Turning steadily at up to 70 rpm, often overnight, this piece rocks a laboratory shaker's platform by carrying the drive link's pin 10 mm from the axis of a worm gear motor's shaft. The shaft is 8 mm across and ends 18 mm from the gearbox, with its last 14 mm flatted to 7 mm; the pin, an M5 x 16 cap screw, stands on the side away from the flat and clamps a 5 mm wide bearing and a 4 mm spacer against a face level with the shaft's end, while the motor's bracket and screw heads leave a space 40 mm across that starts 3 mm from the gearbox. The link's force reaches an estimated 130 N, so the torque swings both ways by up to 130 N x 10 mm = 1.3 N m, in damp indoor air at 5 to 40 °C, sheltered from drips; 3,000 are needed a year.

The torque changes sign every turn, so any slack on the shaft would knock. I therefore ream the 8 mm bore to H7 and press an M5 set screw onto the flat. Its hole enters opposite the pin, where the flat lies and where the two threads can't meet.

A plain disc is enough, turned from free-cutting bar because the work is turning, drilling, reaming and tapping. At 32 mm across it leaves 3.5 mm of steel on both sides of the pin's thread, towards the bore and towards the rim. At 13 mm thick it stays on the 14 mm flat and runs 2 mm clear of the bracket. The pin's M5 thread goes right through, and the screw fills 16 - 5 - 4 = 7 mm of it.

Zinc keeps the damp air from rusting the steel. The bore stays bare: 8 µm on each side would take 16 µm off its diameter, more than the whole H7 tolerance of 15 µm.

The part in CadQuery (millimetres):

```python
"""Crank."""

import cadquery as cq

THROW = 10
CRANK_D = 32
CRANK_T = 13
MOTOR_SHAFT = 8

crank = (
    cq.Workplane("XY")
    .circle(CRANK_D / 2)
    .extrude(-CRANK_T)
    .edges("%CIRCLE")
    .chamfer(0.5)
    .faces(">Z")
    .workplane(origin=(0, 0, 0))
    .hole(MOTOR_SHAFT)  # H7, kept free of zinc
    .moveTo(THROW, 0)
    .hole(5)  # M5
)
crank = crank.cut(
    cq.Workplane("YZ", origin=(0, 0, -CRANK_T / 2)).circle(2.5).extrude(-CRANK_D)  # M5
)

result = crank
```
